A lit text sign on a robot's plastic head needs a frame that also holds its window. The pane, 266 x 86 mm, lies flush in the head's upright face, bedded all round in silicone, and 256 x 76 mm of it must stay visible. From the sign's centre, the face runs up to 55 mm; from there the head slopes forward until, at 79 mm, it stands 20 mm further out and rises upright again. A camera plate begins at 105 mm. The robot's roof meets the face 58 mm below centre. The head's half-width is 163 mm at 55 mm below centre, 147 mm at 55 mm above, and 132 mm at 99 mm. Pilot holes for 4.2 mm tapping screws lie at ±116 mm, 90 mm up, and at ±152 mm, 44 mm down. Outdoors; 20 a year.

The frame follows the head's step, so I fold it from one 2 mm sheet of 5052 with two bends of about 40° and let it lie on all three faces. A flat frame would do for the pane, but it would have no hold above the step, where the upper screws are.

The window is 256 x 76 mm with 4 mm corners and overlaps the pane by 5 mm all round. As the pane is flush, the flat sheet lies over its edge and keeps it in without clips. It doesn't clamp the pane; the silicone seals it.

The sheet runs from 55 mm below the sign's centre to 99 mm above, 6 mm short of the camera plate. Its sides taper with the head and stay about 4 mm inside its edges, so small errors in the plastic don't show as an overhang. Four 4.8 mm holes take the screws. The sloping part also has a slot of 84 x 6 mm. It is laser-cut and powder coated black.

The model, in CadQuery:

```python
"""Bezel. Folded over the head's brow, the upright part above the step; it frames the sign and holds its pane.

Drawn in its place on the robot: z is the height above the ground, the sign faces -y, and +x is the robot's left.
The sign's centre, on the head's face, is at (0, -158, 1021). The front panel and the roof below the head only serve to find the slant of its sides.
"""

import math
import cadquery as cq

CLEAR = {2.2: 2.6, 2.5: 2.9, 3: 3.4, 4: 4.5, 4.2: 4.8, 5: 5.5, 6: 6.6, 8: 9, 10: 11, 12: 13.5}
SKIN = 2
SKIN_BEND = 2
BROW = (146, -256, 893)  # front panel, upper corner
CHIN = (188, -582, 370)  # front panel, lower corner
ROOF_Z, ROOF_SLOPE = 953, 9.5  # the roof's front edge; it rises to the rear
HEAD_TOP = 1188
HEAD_BROW_Y, HEAD_FACE_Y, HEAD_BROW_Z, HEAD_FACE_Z = -178, -158, 1100, 1076
HEAD_OUTLINE = ((122, HEAD_BROW_Y), (143, -128), (146, 15), (120, 198))
HEAD_FOOT_X = 167
SIGN_Z = 1021
SIGN_W = 256
SIGN_H = 76
BEZEL_TOP, BEZEL_BOTTOM, BEZEL_SCREWS_XZ = 1120, 966, ((116, 1111), (152, 977))

# The head's bevel, which the bezel's sides follow
ROOF_Y = BROW[1] + (ROOF_Z - BROW[2]) * (BROW[1] - CHIN[1]) / (BROW[2] - CHIN[2])
HEAD_FOOT = cq.Vector(
    HEAD_FOOT_X - 4,
    HEAD_FACE_Y,
    ROOF_Z + (HEAD_FACE_Y - ROOF_Y) * math.tan(math.radians(ROOF_SLOPE)),
)
HEAD_CORNERS = [cq.Vector(x, y, HEAD_TOP) for x, y in HEAD_OUTLINE]
HEAD_BEVEL = (HEAD_FOOT - HEAD_CORNERS[0]).cross(HEAD_CORNERS[1] - HEAD_CORNERS[0]).normalized()


def half_width(y, z):
    """Half the bezel's width at a point of its outer side, 3 mm inside the head's bevel."""
    o, n = HEAD_CORNERS[0], HEAD_BEVEL
    return o.x - (3 + n.y * (y - o.y) + n.z * (z - o.z)) / n.x


def wall(low, high):
    """A flat wall between two (y, z) points of its outer side."""
    dy, dz = high[0] - low[0], high[1] - low[1]
    a, b = half_width(*low), half_width(*high)
    length = math.hypot(dy, dz)
    return (
        cq.Workplane(cq.Plane(origin=(0, *low), xDir=(1, 0, 0), normal=(0, -dz, dy)))
        .polyline([(-a, 0), (a, 0), (b, length), (-b, length)])
        .close()
        .extrude(-SKIN)
    )


def bend(y, z, start, half):
    """A round bend about an axis along x, turning by the eave's lean from the start angle."""
    def at(radius, turn):
        return y + radius * math.cos(start + turn), z + radius * math.sin(start + turn)

    inner, outer = SKIN_BEND, SKIN_BEND + SKIN
    return (
        cq.Workplane("YZ")
        .moveTo(*at(inner, 0))
        .lineTo(*at(outer, 0))
        .threePointArc(at(outer, lean / 2), at(outer, lean))
        .lineTo(*at(inner, lean))
        .threePointArc(at(inner, lean / 2), at(inner, 0))
        .close()
        .extrude(half, both=True)
    )


# Outer side of the sheet, as (y, z) points where the flat walls end
lean = math.atan2(HEAD_FACE_Y - HEAD_BROW_Y, HEAD_BROW_Z - HEAD_FACE_Z)
setback = math.tan(lean / 2)
face_y, brow_y = HEAD_FACE_Y - SKIN, HEAD_BROW_Y - SKIN
face_z, brow_z = HEAD_FACE_Z - SKIN * setback, HEAD_BROW_Z - SKIN * setback
back_in, back_out = SKIN_BEND * setback, (SKIN_BEND + SKIN) * setback

face_top = (face_y, face_z - back_in)
eave_low = (face_y - back_in * math.sin(lean), face_z + back_in * math.cos(lean))
eave_high = (brow_y + back_out * math.sin(lean), brow_z - back_out * math.cos(lean))
brow_low = (brow_y, brow_z + back_out)

bezel = (
    wall((face_y, BEZEL_BOTTOM), face_top)
    .union(bend(face_y - SKIN_BEND, face_top[1], 0, half_width(*eave_low)))
    .union(wall(eave_low, eave_high))
    .union(bend(brow_y + SKIN_BEND + SKIN, brow_low[1], math.pi, half_width(*brow_low)))
    .union(wall(brow_low, (brow_y, BEZEL_TOP)))
)

# Sign window
window = (
    cq.Workplane("XZ", origin=(0, HEAD_FACE_Y + 1, SIGN_Z))
    .rect(SIGN_W, SIGN_H)
    .extrude(SKIN + 2)
    .edges("|Y")
    .fillet(4)
)

# Slot in the eave
slot_z = (HEAD_BROW_Z + HEAD_FACE_Z) / 2 - 1
slot_y = face_y - (slot_z - face_z) * math.tan(lean)
slot = (
    cq.Workplane(
        cq.Plane(
            origin=(0, slot_y, slot_z),
            xDir=(1, 0, 0),
            normal=(0, -math.cos(lean), -math.sin(lean)),
        )
    )
    .workplane(offset=-SKIN - 1)
    .slot2D(84, 6)
    .extrude(SKIN + 2)
)

# Screw holes
screws = (
    cq.Workplane("XZ", origin=(0, HEAD_FACE_Y + 1, 0))
    .pushPoints([(x, z) for half, z in BEZEL_SCREWS_XZ for x in (-half, half)])
    .circle(CLEAR[4.2] / 2)
    .extrude(HEAD_FACE_Y - HEAD_BROW_Y + SKIN + 2)
)

result = bezel.cut(window).cut(slot).cut(screws)
```
